- This panel closes the back of a mains-powered benchtop machine and comes off for service.
- Datum: x from the middle, to the right seen from the front; z up from the bench.
- Cabinet: 215 wide; opening from z 15 to the top sheet's underside at z 293.8. M4 threads at x ±97.5, z 45, 155 and 265.
- Mains inlet: body 27.4 × 47.4 at x 28, z 120; M3 screws 20 either side.
- Fan: 60 mm square at x −25, z 225; M4 screws on a 50 mm square; it blows outward.
- Pedal socket: M12 thread at x −62, z 170.
- The panel must be earthed, and no finger may reach the fan.
- Hands hold it by its edges. Spills run off an eave above it.
- Quantity: 400 a year.

Everything here is holes in a flat plate, so I laser cut it from 1.2 mm 304, without bends or tooling. It measures 214 × 278.5 mm: 0.5 mm inside the cabinet at each side and 0.3 mm under the top sheet.

Seven slots, 4 mm wide and 8 mm apart, fill a 56 mm circle before the fan. They give about 1,230 mm² of opening and stop a finger. The fan's 4.5 mm holes lie outside the slots' ends.

The inlet gets a 28 × 48 mm cut-out. Its two M3 screws go into clinch nuts in 4.2 mm holes, because the sheet is too thin for threads. A 12.3 mm hole takes the pedal socket, and a 4 mm hole takes a pressed earth stud.

The outline is broken 0.3 mm on both sides and the slots on the outside, where hands meet cut edges.

The model, in CadQuery:

```python
"""Rear cover. Carries mains inlet, pedal socket and fan"""

from math import sqrt
import cadquery as cq

CLEAR = {3: 3.4, 4: 4.5, 5: 5.5, 6: 6.6}
CLINCH = {3: (4.2, 6.3, 1.5), 4: (5.4, 7.9, 2), 6: (8.7, 11, 4)}  # shank, body, height
WIDTH, DEPTH = 215, 430
BOTTOM_Z = 15
TOP_Z = 295
SHEET = 1.2
SIDE_X = WIDTH / 2
EDGE_BREAK = 0.3  # on the cut edges of cabinet and covers that a hand meets
FLANGE_X = SIDE_X - 10
REAR_SCREWS = [(side * FLANGE_X, z) for side in (-1, 1) for z in (45, 155, 265)]
VENT_W, VENT_PITCH = 4, 8
PANEL_PLAY = 0.3
COVER_EARTH_AT = (-20, 120)
INLET_AT, INLET_CUT, INLET_HOLES = (28, 120), (28, 48), (-20, 20)  # IEC 60320 C14 with switch and fuse
FAN_AT = (-25, 225)
FAN_HOLES = 50
PEDAL_AT, PEDAL_THREAD = (-62, 170), 12

SIDES = (1, -1)
FAN_SCREWS = [(FAN_AT[0] + x * FAN_HOLES / 2, FAN_AT[1] + z * FAN_HOLES / 2) for x in SIDES for z in SIDES]
INLET_SCREWS = [(INLET_AT[0] + x, INLET_AT[1]) for x in INLET_HOLES]

top = TOP_Z - SHEET - 0.3
cover = (
    cq.Workplane("XZ", origin=(0, DEPTH, 0))
    .moveTo(0, (BOTTOM_Z + top) / 2)
    .rect(WIDTH - 1, top - BOTTOM_Z)
    .extrude(SHEET)
    .edges("|Y")
    .fillet(1.5)
    .faces("<Y")
    .edges()
    .chamfer(EDGE_BREAK)
)

# The fan's slots, broken on the rear cover's outside together with its outline
for row in range(-3, 4):
    length = round(2 * sqrt(28**2 - (row * VENT_PITCH) ** 2))
    cover = (
        cover.pushPoints([(FAN_AT[0], FAN_AT[1] + row * VENT_PITCH)])
        .slot2D(length, VENT_W)
        .cutThruAll()
    )
cover = cover.faces(">Y").edges().chamfer(EDGE_BREAK)

inlet = (
    cq.Workplane("XZ", origin=(0, DEPTH, 0))
    .moveTo(*INLET_AT)
    .rect(*INLET_CUT)
    .extrude(SHEET)
    .edges("|Y")
    .fillet(1)
)

cover = (
    cover.cut(inlet)
    .pushPoints(REAR_SCREWS + FAN_SCREWS)
    .circle(CLEAR[4] / 2)
    .cutThruAll()
    .pushPoints(INLET_SCREWS)
    .circle(CLINCH[3][0] / 2)
    .cutThruAll()
    .pushPoints([PEDAL_AT])
    .circle((PEDAL_THREAD + PANEL_PLAY) / 2)
    .cutThruAll()
    .pushPoints([COVER_EARTH_AT])
    .circle(4 / 2)
    .cutThruAll()
)

result = cover
```
